A welding torch is mounted on a sprung plate that gives way in a collision and must return to exactly the same place. Three of these parts locate the plate and hold it against its springs. From the seat of each one, an M6 thread goes 13 mm down into aluminium. A spring of 14 mm bore stands round it, and the plate lies from 32 to 41 mm when home. The plate has a radial slot there, 12.5 mm wide, with 45° flanks that open to 17 mm at the front face. It can tilt, or move 7 mm back toward the seat; a 20 mm pocket that moves with it then has its floor at 46 mm. The part goes in from the front, through the slot. One may briefly carry all the springs, 750 N. The yearly number is 900.

A cone in a vee slot touches on two flanks, and three such pairs fix the plate with no play. So the working surface is a 45° cone, growing from 10 to 16 mm between 37.5 and 40.5 mm above the seat. It bears on the flanks where they are 12.5 to 16 mm apart.

Below it the shank is 10 mm thick. That leaves 1.25 mm a side in the slot for tilting, and 2 mm a side in the spring.

I turn it from 42CrMo4, because a dented cone would shift the torch. Pull is no issue: 750 N on the 4.6 mm thread relief is 45 MPa. Bending is. When a blow twists the plate, each cone bears on one flank only, and a 45° flank pushes sideways as hard as it pulls. A third of 750 N, pushing 39.6 mm above the seat and pulling 7.1 mm off the axis, makes 12 N m. The relief alone would see about 1200 MPa and bend, so the shoulder must carry this. Tighten each stud to 10 N m: that clamps the shoulder with about 8 kN, and it then stays shut up to about 14 N m. The relief sees about 700 MPa as it is tightened, so the bar must be hardened and tempered. One case is open: a stud that took all 750 N on one flank would see 35 N m, and its seat would give. Knock the first torch askew with a twist, and check that its tip comes home; if it does not, the stud needs a thicker thread and a wider shoulder. The shank's shoulder pulls down on the seat and sets the height, so there is nothing to adjust.

A 13 mm hexagon on the end takes a socket from the front. It ends at 45.5 mm, which leaves 0.5 mm under the pocket's floor when the plate is fully back.

The model, in CadQuery:

```python
"""Breakaway stud."""

import math
import cadquery as cq

BREAK_RING = (95, 9)
STUD_D = 10
STUD_THREAD = (6, 9)
STUD_HEAD = (16, 13, 4.5)
VEE = (12.5, 17)
SPRING = (19, 32)
STUD_CONE = SPRING[1] + BREAK_RING[1] - (VEE[1] - STUD_HEAD[0]) / 2  # where its cone ends
STUD_RELIEF = (4.6, 2)
STUD = [
    (0, -STUD_THREAD[1]),
    (STUD_THREAD[0] / 2 - 0.6, -STUD_THREAD[1]),
    (STUD_THREAD[0] / 2, 0.6 - STUD_THREAD[1]),
    (STUD_THREAD[0] / 2, -STUD_RELIEF[1]),
    (STUD_RELIEF[0] / 2, -STUD_RELIEF[1]),
    (STUD_RELIEF[0] / 2, 0),
    (STUD_D / 2, 0),
    (STUD_D / 2, STUD_CONE - (STUD_HEAD[0] - STUD_D) / 2),
    (STUD_HEAD[0] / 2, STUD_CONE),
    (STUD_HEAD[0] / 2, STUD_CONE + 0.5),
    (0, STUD_CONE + 0.5),
]

stud = cq.Workplane("XZ").polyline(STUD).close().revolve(360, (0, 0, 0), (0, 1, 0))
head = (
    cq.Workplane("XY")
    .workplane(offset=STUD_CONE + 0.5)
    .polygon(6, 2 * STUD_HEAD[1] / math.sqrt(3))
    .extrude(STUD_HEAD[2])
)

result = stud.union(head)
```
